A side rail of the drone is a 30 x 0.8 mm aluminium tube. Two 18 mm wire ports pierce one side of its wall, 96 and 140 mm behind the rail's middle, and they weaken it just where it is twisted. Restore it.

An outrigger rotor at the rail's middle puts in 32 N m at full thrust. Half of that passes the ports on its way to a spar clamp, whose edge is at 160 mm. Another clamp ends 18 mm from the middle. On the port side a plastic plate stands 18 mm from the rail's axis.

The ports must stay open, and they hold nylon sleeves 18 mm outside and 8 mm long that protect the wires. Weight matters. We build two rails per aircraft, 200 a year.

Sixteen newton metres have to get round two holes, so the cure is more wall round the whole tube and not a patch. I turn a sleeve from 7075, as strong as a thin tube deserves, and then mill the two ports through one side.

The sleeve is 33.5 mm outside and 30.15 mm inside, so its wall is about 1.7 mm, twice the rail's. Away from the ports it would carry the 16 N m alone at 6 MPa. It clears the plastic plate by 1.25 mm.

It is bonded on, with 0.15 mm on the diameter for glue. The length is 80 mm, from 78 to 158 mm behind the middle. That leaves 9 mm of unbroken bond beyond each port, where the glue sees about 1.3 MPa. One end is chamfered inside, to start it over the rail.

CAD program (CadQuery, mm):

```python
"""Rail doubler. Carries the middle rotor's torque round the wire ports.
z runs rearward along the rail's axis from the sleeve's front end, 78 mm behind the rail's middle; the ports open toward +x."""

import cadquery as cq

BOND = 0.15  # glue gap, on the diameter
LEAD_IN = 0.5
TUBE_D = 30
PORT_D = 18
RAIL_PORTS, DOUBLER_Y, DOUBLER_L, DOUBLER_D = (96, 140), 78, 80, 33.5  # the corner drives' wires enter the rail through a bonded doubler

ports = (
    cq.Workplane("YZ")
    .pushPoints([(0, y - DOUBLER_Y) for y in RAIL_PORTS])
    .circle(PORT_D / 2)
    .extrude(DOUBLER_D)
)

doubler = (
    cq.Workplane("XY")
    .circle(DOUBLER_D / 2)
    .circle((TUBE_D + BOND) / 2)
    .extrude(DOUBLER_L)
    .faces("<Z")
    .edges(cq.selectors.RadiusNthSelector(0))
    .chamfer(LEAD_IN)
    .cut(ports)
)

result = doubler
```
